- Holds a laser rangefinder under a tilting camera head, dry and in a fixed direction.
- Datum: tilt axis at the head's middle; x right, y back, z up, in mm.
- Head: flat underside at z = -32, from the front face y = -26 to a step at y = 20. Corner rebates beyond x = ±40.5 rise to z = -21 and end at y = 5.
- Fixing: M3 threads in the head at x = ±27, y = -9 and 12, for screws 25 long; 3 mm dowels at (±27, 1.5). A lead enters the head at (-10, 8).
- Module: 28 wide, y -18.5 to 15, 16 high, base at z = -57.9. M2.5 screws at (±10, -1) and (0, 11) through rubber washers squeezed to 1.6.
- Window: glass 33 x 22 x 2 between two 1 mm gaskets, centre z = -50.5, clear view 28 x 17. Its cover plate has M4 screws at (±26.4, -42.3) and (±23.4, -58.7).
- The foot is a U of 16 mm tube: its top side passes 90 below the axis in the middle, its bend has a centre-line radius of 62, and its legs rise at x = ±62, leaning 15° forward. The head tilts 45° up and down above it, with stops at 48°.
- IP68; 300 a year.

The laser's aim must survive removal of the housing, so the block is located by two dowels with 0.02 mm of play, and the screws only clamp. I mill it from 6061 bar on four sides and anodise it clear.

The pocket opens upward: 30 x 35.5 mm with 3.5 mm corners, down to z = -59.5. The module drops in from above and its lead goes straight up into the head. One O-ring groove round the pocket seals the joint. The floor is about 7 mm thick, so the module's threads end blind and cannot leak.

In front, a recess 3.6 mm deep takes glass and gaskets, which add up to 4 mm when free, so the plate squeezes each by 0.2 mm. The fixing screws sit deep in 6 mm bores, with 19 mm of metal under their heads.

The front part widens into two ears that rise into the head's rebates. Behind y = 4, just short of the rebates' end, the block narrows to 66 mm. The keel reaches about 67 mm below the axis; its front edge swings at √(67² + 26²) = 72 mm, which leaves 18 mm to the foot in the middle. At the sides the foot's tube rises, and there the gap is small: near x = ±44 the lower front corners swing at 60 mm and pass the tube with only about 5 mm to spare, so they must not grow.

The part in CadQuery (millimetres):

```python
"""Rangefinder housing."""

from math import radians, tan
import cadquery as cq

PITCH = {2: 0.4, 2.5: 0.45, 3: 0.5, 4: 0.7, 5: 0.8}  # ISO 261 coarse
CLEAR = {2: 2.4, 2.5: 2.9, 3: 3.4, 4: 4.5, 5: 5.5}  # ISO 273 medium
RUN_OUT = 2  # pitches of drilled hole under a thread
POINT = 140
GROOVE_W = 2.1
GROOVE_D = 1.15
GROOVE_OFF = 2.25  # from a cavity's wall to the middle of its groove
SLIP = 0.02
DEEP = {"dowel": 6, "plate": 6.8, "module": 3.8}  # depths of blind threads and of dowel holes
FACE = -26
CHIN = -32
CHIN_BACK = 20
CHIN_HOLE = 6
GASKET_SET = 0.8
RANGER_Z = -50.5
RANGER_WINDOW = (28, 17)
RANGER_GLASS = (33, 22, 2)
RANGER_SCREWS = [(s * x, z) for s in (-1, 1) for x, z in ((26.4, -42.3), (23.4, -58.7))]
CHIN_EAR, CHIN_GAP, CHIN_STEP, CHIN_NARROW, CHIN_KEEL = (43.5, 49, -26), (36, -35), 4, 33, -69
CHIN_SEAM = 0.6  # the tongue between the gaps stands back from the face
CHIN_ROOM, CHIN_ROOM_R, CHIN_FLOOR, CHIN_SEAT = (15, -20, 15.5), 3.5, -59.5, -51
CHIN_SCREWS = [(s * 27, y) for s in (-1, 1) for y in (-9, 12)]
CHIN_DOWELS = [(s * 27, 1.5) for s in (-1, 1)]
MODULE_SCREWS = [(-10, -1), (10, -1), (0, 11)]


def both_sides(corners):
    """Corners of the right half, followed by their mirror images."""
    return corners + [(-x, z) for x, z in reversed(corners) if x]


def frame(width, height, r, grow=0):
    """A rounded rectangle, grown by an equal margin all round."""
    return cq.Sketch().rect(width + 2 * grow, height + 2 * grow).vertices().fillet(r + grow).reset()


def drilled(d, depth):
    """A blind hole down from the origin, with its drill point."""
    tip = depth + d / 2 / tan(radians(POINT / 2))
    return (
        cq.Workplane("XZ")
        .polyline([(0, 0), (d / 2, 0), (d / 2, -depth), (0, -tip)])
        .close()
        .revolve(360, (0, 0, 0), (0, 1, 0))
    )


def tapped(d, depth):
    """A blind thread with its drilled run-out."""
    pitch = PITCH[d]
    thread = cq.Workplane("XY").circle(d / 2).extrude(-depth)
    return thread.union(drilled(d - pitch, depth + RUN_OUT * pitch))


def at_points(plane, points, tool):
    """Copies of a tool at points of a workplane."""
    return plane.pushPoints(points).eachpoint(lambda loc: tool.val().moved(loc), True)


RANGER_RECESS = RANGER_GLASS[2] + 2 * GASKET_SET

back = CHIN_BACK - 0.2
(inner, outer, top), (gap, floor) = CHIN_EAR, CHIN_GAP
outline = both_sides([(gap, CHIN), (gap, floor), (inner, floor), (inner, top), (outer, top), (44, -62), (0, CHIN_KEEL)])

housing = cq.Workplane("XZ", origin=(0, back, 0)).polyline(outline).close().extrude(back - FACE)
housing = housing.edges("|Y").filter(lambda e: abs(e.Center().z + 62) < 0.01).fillet(20)
housing = housing.edges("|Y").edges("<Z").fillet(150)
housing = housing.edges("|Y").edges("<X or >X").fillet(1)

# narrow back
housing = housing.cut(
    cq.Workplane("XZ", origin=(0, back, -50))
    .pushPoints([(-CHIN_NARROW - 20, 0), (CHIN_NARROW + 20, 0)])
    .rect(40, 60)
    .extrude(back - CHIN_STEP)
)

# cavity and its face groove
half_width, room_front, room_back = CHIN_ROOM
room = (2 * half_width, room_back - room_front, CHIN_ROOM_R)
room_top = cq.Workplane("XY", origin=(0, (room_front + room_back) / 2, CHIN))
housing = housing.cut(room_top.placeSketch(frame(*room)).extrude(CHIN_FLOOR - CHIN))
groove = (
    room_top.placeSketch(frame(*room, grow=GROOVE_OFF + GROOVE_W / 2))
    .extrude(-GROOVE_D)
    .cut(room_top.placeSketch(frame(*room, grow=GROOVE_OFF - GROOVE_W / 2)).extrude(-GROOVE_D))
)
housing = housing.cut(groove)

# seam
housing = housing.cut(
    cq.Workplane("XZ", origin=(0, FACE, (floor + CHIN + 4) / 2))
    .rect(2 * (inner - 1), CHIN + 4 - floor)
    .extrude(-CHIN_SEAM)
)

# glass recess and window
ranger = cq.Workplane("XZ", origin=(0, FACE, RANGER_Z))
housing = housing.cut(ranger.placeSketch(frame(*RANGER_GLASS[:2], 3, 0.5)).extrude(-RANGER_RECESS))
housing = housing.cut(ranger.placeSketch(frame(*RANGER_WINDOW, 3)).extrude(FACE - room_front - CHIN_ROOM_R))

# screws and dowels
face = cq.Workplane("XZ", origin=(0, FACE, 0))
chin = cq.Workplane("XY", origin=(0, 0, CHIN))
seat = cq.Workplane("XY", origin=(0, 0, CHIN_SEAT))
room_floor = cq.Workplane("XY", origin=(0, 0, CHIN_FLOOR))
housing = (
    housing.cut(at_points(face, RANGER_SCREWS, tapped(4, DEEP["plate"])))
    .cut(chin.pushPoints(CHIN_SCREWS).circle(CLEAR[3] / 2).extrude(CHIN_SEAT - CHIN))
    .cut(at_points(chin, CHIN_DOWELS, drilled(3 + SLIP, DEEP["dowel"])))
    .cut(seat.pushPoints(CHIN_SCREWS).circle(CHIN_HOLE / 2).extrude(-20))
    .cut(at_points(room_floor, MODULE_SCREWS, tapped(2.5, DEEP["module"])))
)

result = housing
```
